We hang two micro servos side by side from a pair of rails, one rail on each end of the servos. Design the rail; ten a year, since each product takes two of the same.

Datum is the middle of the rail's centreline. The servos stand at 23 mm to either side. Each presents a tab with an M2 hole on the centreline. Its case is 12.2 mm wide and rises past the rail, beginning 2.5 mm to one side of the centreline.

On the face away from the tabs lies a metal plate, 20 mm wide and centred. It has a 5 mm locating hole in the middle and M2 holes at 5.5 mm to either side. The rail must find its place on that plate before the screws go in.

A finger on one servo can push or pull its tab with 21 N, square to the plate. A stalled drive can bring 53 N for an instant; a broken rail is tolerable then. Indoor use.

The load bends the rail as an arm of 17.5 mm, from the plate's screw to the servo's. I print it solid in ABS, lying flat, so that the stress runs along the layers.

At 7.8 mm wide and 4.8 mm thick, the section at the plate's screw hole sees 21 x 17.5 / 21.5 mm3 = 17 MPa, where printed ABS bears about 35. At 3.2 mm thick it would see 38 and break. The 53 N of a stall gives 43, so the rail can break there.

Notches on one side clear the servo cases by 0.3 mm and still leave 6.1 mm of width. A 4.8 mm stud in the middle drops into the plate's 5 mm hole and locates the rail. Two more studs stand 13 mm to either side, beyond the plate's edge. All studs point up in the print, so it needs no supports; their rims are chamfered by 0.3 mm. The four 2.2 mm screw holes are drilled to size in a jig.

CAD program (OpenSCAD, mm):

```openscad
// Carrier rail. Lies on the tabs of both yaw servos, studs up; notched on +y round their cases.

$fn = 96;

PLATE_W = 7.8;
STUD_D = 4.8;
STUD_H = 1.7;
STUD_BORE = 3.2;
CLEAR_M2 = 2.2;
LEAD_IN = 0.3;                                  // chamfer of the studs' rims
MICRO_L = 22.8;
MICRO_W = 12.2;
TAB_PITCH = 27.8;
YAW_SPAN = 46;
RAIL_STUDS = [-13, 0, 13];
RAIL_T = 4.8;
RAIL_SCREW = 5.5;
RAIL_NOTCH = 0.3;                               // play round the servo's case

eps = 0.01;

module outline() {
    notch_w = MICRO_W + 4 + 2 * RAIL_NOTCH;
    difference() {
        hull()
            for (s = [-1, 1])
                translate([s * (YAW_SPAN + 4) / 2, 0])
                    circle(d = PLATE_W);
        for (s = [-1, 1])
            translate([s * (YAW_SPAN / 2 + 2) - notch_w / 2, (TAB_PITCH - MICRO_L) / 2 - RAIL_NOTCH])
                square([notch_w, PLATE_W]);
    }
}

// stud on z = 0, its foot sunk into the plate by eps
module stud() {
    rotate_extrude()
        polygon([
            [0, -eps],
            [STUD_D / 2, -eps],
            [STUD_D / 2, STUD_H - LEAD_IN],
            [STUD_D / 2 - LEAD_IN, STUD_H],
            [0, STUD_H]
        ]);
}

module rail() {
    difference() {
        union() {
            linear_extrude(RAIL_T)
                outline();
            for (x = RAIL_STUDS)
                translate([x, 0, RAIL_T])
                    stud();
        }
        for (x = RAIL_STUDS)
            translate([x, 0, -eps])
                cylinder(d = STUD_BORE, h = RAIL_T + STUD_H + 2 * eps);
        for (s = [-1, 1], x = [RAIL_SCREW, YAW_SPAN / 2])
            translate([s * x, 0, -eps])
                cylinder(d = CLEAR_M2, h = RAIL_T + 2 * eps);
    }
}

rail();
```
